Inside a glovebox, a gas spring balances the inner door of the vacuum lock. This part carries the spring's upper eye on the chamber wall.

- **Wall side:** a pad 22 mm across and 12 mm thick with an M10 thread right through. Behind the pad is the gas-tight wall, which the part must not touch.
- **Spring side:** the middle of the eye lies 27 mm from the pad's face. The eye is 10 mm thick and turns on a bought shoulder screw, 8 mm in diameter and 16 mm long, with 10 mm of M6 thread. A loose spacer, 13 mm across and 5.8 mm long, sits between eye and part.
- **Load:** across the axis, at the eye: the spring's rated 250 N with the door open, and about 30% more, 325 N, with the door shut and the spring pressed in.
- **Fitting:** by spanner, through the open front of the chamber.
- **Surroundings:** dry nitrogen or argon, where nothing may flake or rust.

We need 300 a year.

This is a short cantilever with a thread at each end, so I turn it from hexagon bar. The bar's own 17 mm flats, left 8 mm long, take the spanner, and no milling is needed. Stainless 303 cuts freely and needs no coating in the clean gas.

**Length.** The body ends 16 mm from the pad. Spacer and eye then fill 15.8 mm of the screw's 16 mm shoulder, so the eye turns freely with 0.2 mm of play.

**Wall thread.** The M10 is 11 mm long in a 12 mm pad, and stops short of the wall. Its weakest place is the relief behind the shoulder, 7.9 mm across. Without help from the shoulder it would see 325 N x 30 mm / 48 mm³ = 203 MPa, and 303 yields at about 200. So the pin must be tightened, to 12 N·m: even with dry threads that presses the shoulder onto the pad with about 4 kN, where 3.1 kN keep it from lifting, and the shoulder then takes the bending.

**Eye thread.** The M6 is 12 mm deep for the screw's 10 mm. Round it the body is 13 mm across, like the spacer.

CAD program (FreeCAD, mm):

```python
"""Wall pin."""

from math import cos, radians, sin, tan
import FreeCAD as App
import Part
from FreeCAD import Vector

STRUT_S = 27
EYE_HALF, SHOULDER_L, EYE_SPACER, STRUT_PIN_FLATS, STRUT_THREAD = 5, 16, (13, 5.8, 8.2), 17, 10
EYE_TAP = 12
PITCH = {4: 0.7, 5: 0.8, 6: 1, 8: 1.25, 10: 1.5, 12: 1.75, 16: 2}
RUN_OUT, CUTTING_EDGE = 2, 59  # pitches of relief or core hole behind a thread; half a drill's point


def polar(r, angle):
    return r * cos(radians(angle)), r * sin(radians(angle))


def circle_of(d, n, start=0):
    return [polar(d / 2, start + 360 * k / n) for k in range(n)]


def rod(d, z0, z1):
    """A cylinder along z."""
    return Part.makeCylinder(d / 2, z1 - z0, Vector(0, 0, z0))


def hexagon(flats, z0, z1):
    points = [Vector(x, y, z0) for x, y in circle_of(flats / cos(radians(30)), 6)]
    return Part.Face(Part.makePolygon(points + points[:1])).extrude(Vector(0, 0, z1 - z0))


def threaded_end(d, shoulder, tip):
    """A thread from its relief at the shoulder down to its chamfered tip."""
    pitch = PITCH[d]
    chamfer = 0.7 * pitch
    root, start = d / 2 - 0.7 * pitch, shoulder - RUN_OUT * pitch
    return [
        rod(2 * root, start, shoulder),
        rod(d, tip + chamfer, start),
        Part.makeCone(d / 2 - chamfer, d / 2, chamfer, Vector(0, 0, tip)),
    ]


def tapped(d, depth, top):
    """A blind thread with its core hole and the drill's point, down z from the top."""
    pitch = PITCH[d]
    core, bottom = d - pitch, top - depth - RUN_OUT * pitch
    point = core / 2 / tan(radians(CUTTING_EDGE))
    return [
        rod(d, top - depth, top),
        rod(core, bottom, top),
        Part.makeCone(0, core / 2, point, Vector(0, 0, bottom - point)),
    ]


reach = STRUT_S

end = reach + EYE_HALF - SHOULDER_L
part = rod(EYE_SPACER[0], 0, end)
part = part.multiFuse([hexagon(STRUT_PIN_FLATS, 0, 8), *threaded_end(STRUT_THREAD, 0, -11)])
for tool in tapped(6, EYE_TAP, end):
    part = part.cut(tool)

result = part.removeSplitter()
Part.show(result)
```
